A robot's wheel drive hangs on this pin and swings 8 degrees each way as the floor changes. Measured from the middle of the pin, it passes two plastic bushes of 10.04 mm bore, centred 42 mm out, and then two fixed blocks with 10 H7 bores that reach from 46.2 to 61.2 mm. Each end carries up to 130 N across the pin, and the pin must not wander out endways. The hatch through which the drive is fitted ends 70 mm from the middle, and the motor's underside lies 7.5 mm above the pin's axis. The place is damp from floor washing and is never greased. Yearly need: 400.

The bushes run dry, so the pin has to stay smooth and free of rust. Stainless 303 does that and turns easily; the diameter is ground afterwards.

At 9.95 mm it slides into the blocks' 10 H7 bores by hand and passes 2.5 mm under the motor. Strength doesn't decide the size: 130 N acting about 12 mm from bush to block gives 1.6 N m, or 16 MPa.

A head on one end would make the pin one-way. Instead both ends have a groove of 8 mm diameter and 1.05 mm width for a standard 1 mm clip, starting 61.8 mm from the middle. That leaves 0.6 mm beside each block. The length of 132 mm keeps about 3 mm of metal beyond each groove and stays 4 mm inside the hatch at each end. The ends are chamfered 0.5 mm so as not to scrape the bushes.

The part in build123d (millimetres):

```python
"""Pivot pin."""

from build123d import *

POST_TAP = 14
CRADLE_Y = 45
BLOCK = (40, 15, 30)
BLOCK_Y = CRADLE_Y + 1.2 + BLOCK[1] / 2  # a bush's flange and 0.2 of play, which is set in the screw holes
PIN_D, PIN_L, CLIP_GROOVE, CLIP_T = 9.95, 132, 8, 1  # DIN 6799 grooves
CLIP_Y = BLOCK_Y + BLOCK[1] / 2 + 0.6


def aim(point, way):
    """A place whose z axis points this way."""
    return Plane(point, z_dir=way).location


def blind_hole(d, depth, drill, beyond):
    """A tapped or reamed hole that goes down from z = 0, with its drill's hole and point beyond it."""
    core, floor = drill / 2, -depth - beyond
    with BuildPart(mode=Mode.PRIVATE) as hole:
        with BuildSketch(Plane.XZ):
            Polygon((0, 0), (0, floor - 0.6 * core), (core, floor), (core, -depth), (d / 2, -depth), (d / 2, 0), align=None)
        revolve(axis=Axis.Z)
    return hole.part


def tapped_hole(d, pitch, depth):
    return blind_hole(d, depth, round(d - pitch + 0.01, 1), 3 * pitch)


def turned(profile, threads=()):
    """A piece revolved about z through (diameter, z) points, with blind M6 threads at (z, way out)."""
    thread = tapped_hole(6, 1, POST_TAP)
    with BuildPart() as part:
        with BuildSketch(Plane.XZ):
            with BuildLine():
                Polyline(*[(d / 2, z) for d, z in profile], close=True)
            make_face()
        revolve(axis=Axis.Z)
        for z, way in threads:
            add(aim((0, 0, z), (0, 0, way)) * thread, mode=Mode.SUBTRACT)
    return part.part


groove = CLIP_Y + CLIP_T + 0.05
half = [(PIN_D, CLIP_Y), (CLIP_GROOVE, CLIP_Y), (CLIP_GROOVE, groove), (PIN_D, groove), (PIN_D, PIN_L / 2 - 0.5), (PIN_D - 1, PIN_L / 2), (0, PIN_L / 2)]

result = turned([(d, -z) for d, z in half[::-1]] + half)
```
